The bottom frame of a laboratory cabinet carries 135 kg in all, and one person rolls it. We need 400 a year. x runs rearward from the cabinet's front, y left from its centre, z up from the floor. The panels above cover 450 × 600 mm.

Four 70 mm castors, 92 mm high, each take an M8 screw from above: fixed at (376, ±266), swivelling with 22 mm trail at (34, ±188). M12 levelling feet stand at (43, ±262).

On top, with M6: compressor (300 ± 90, 120 ± 35); condenser (225 ± 150, −240 and −220); uprights (420, ±190), (32, −135), (120, 254); side panels (70 and 430, ±284). With M4 from above: a bottle niche (20 and 80, 10 and 238).

A footrest hangs in front on three 4.2 mm screws at y 0 and ±260, z 60, and takes 300 N.

Everything in the cabinet stands on this part, so it is a shallow tray turned upside down: 3 mm DC01 steel, laser-cut, folded and powder coated. It needs no tooling at 400 a year.

The skirts give it stiffness. A flat sheet 600 mm wide, with 135 kg midway between castor bolts 342 mm apart, would sag 1,324 × 342³ / (48 × 210,000 × 1,350) = 3.9 mm. All four edges are therefore turned down, 60 mm deep, and end 35 mm above the floor. The front one also takes the footrest's screws.

A front castor's wheel sweeps 22 + 35 = 57 mm round its pivot, which is 23 mm past the front edge. Two arches in the front skirt let it through. They are 104 mm wide and reach 72 mm above the floor, 2 mm over the wheel.

The sheet would hold fewer than two M12 threads (3 / 1.75), so the levelling feet run in hexagon weld nuts, DIN 929. Their holes are 15 mm, because the nut's centring collar is 14.8 mm across. A 13 mm hole would clear the foot's thread, but is 1.8 mm too small for the collar. The niche's M4 screws get clinch nuts.

The model, in CadQuery:

```python
"""Plinth."""

import cadquery as cq

BOTH, CLINCH = (-1, 1), 5.4  # hole of an M4 clinch nut
HALF, DEPTH, PLINTH_FOOT, PLINTH_TOP = 300, 450, 35, 95
PLINTH_SHEET = 3
MIDDLE = DEPTH / 2
SILL_SCREWS = [(x, s * 284) for s in BOTH for x in (70, 430)]
CASTORS = [(x, s * y) for x, y in ((376, 266), (34, 188)) for s in BOTH]  # the rear pair is fixed; the front pair swivels
CASTOR_ARCH = (52, 72)
UPRIGHTS = [(420, -190, 180), (420, 190, 180), (32, -135, 0), (120, 254, -90)]  # their bolts, and the way they face
FRAME_SCREWS = [(x, y) for x, y, _ in UPRIGHTS]
FEET = [(43, s * 262) for s in BOTH]
FOOTREST_SCREWS = [(y, 60) for y in (-260, 0, 260)]
NICHE_Y = (24, 224)
NICHE_SCREWS = [(x, y) for x in (20, 80) for y in (NICHE_Y[0] - 14, NICHE_Y[1] + 14)]
COMPRESSOR = (300, 120)
COMPRESSOR_SCREWS = [(COMPRESSOR[0] + a * 90, COMPRESSOR[1] + b * 35) for a in BOTH for b in BOTH]
CONDENSER_SCREWS = [(MIDDLE + s * 150, y) for s in BOTH for y in (-240, -220)]


def channel(length, width, height, t):
    """Sheet along x with a flange folded down on either side, standing on z = 0."""
    outer = cq.Workplane("XY").box(length, width, height, centered=(True, True, False)).edges("|X and >Z").fillet(2 * t)
    inner = cq.Workplane("XY").box(length, width - 2 * t, height - t, centered=(True, True, False)).edges("|X and >Z").fillet(t)
    return outer.cut(inner)


def castor_arches(depth):
    """Room for the front castors to swivel under the footrest"""
    half, top = CASTOR_ARCH
    return (
        cq.Workplane("YZ")
        .pushPoints([(y, top / 2) for _, y in CASTORS[2:]])
        .rect(2 * half, top)
        .extrude(depth)
        .edges("|X")
        .fillet(20)
    )


drop = PLINTH_TOP - PLINTH_FOOT
bend = 2 * PLINTH_SHEET  # outer radius of the folds, left open at the corners

sides = channel(DEPTH - 2 * bend, 2 * HALF, drop, PLINTH_SHEET)
ends = channel(2 * HALF - 2 * bend, DEPTH, drop, PLINTH_SHEET).rotate((0, 0, 0), (0, 0, 1), 90)

# the side skirts close the corners
skirts = (
    cq.Workplane("XY")
    .pushPoints([(0, s * (HALF - PLINTH_SHEET / 2)) for s in BOTH])
    .rect(DEPTH, PLINTH_SHEET)
    .extrude(drop - 7)
)

p = sides.union(ends).union(skirts).translate((MIDDLE, 0, PLINTH_FOOT))
p = p.cut(castor_arches(PLINTH_SHEET))
p = p.cut(cq.Workplane("YZ").pushPoints(FOOTREST_SCREWS).circle(4.5 / 2).extrude(PLINTH_SHEET))

for d, places in (
    (9, CASTORS),
    (15, FEET),  # for the collars of the weld nuts
    (6.6, SILL_SCREWS + COMPRESSOR_SCREWS + CONDENSER_SCREWS + FRAME_SCREWS),
    (CLINCH, NICHE_SCREWS),
):
    p = p.cut(cq.Workplane("XY", origin=(0, 0, PLINTH_TOP)).pushPoints(places).circle(d / 2).extrude(-PLINTH_SHEET))

result = p
```
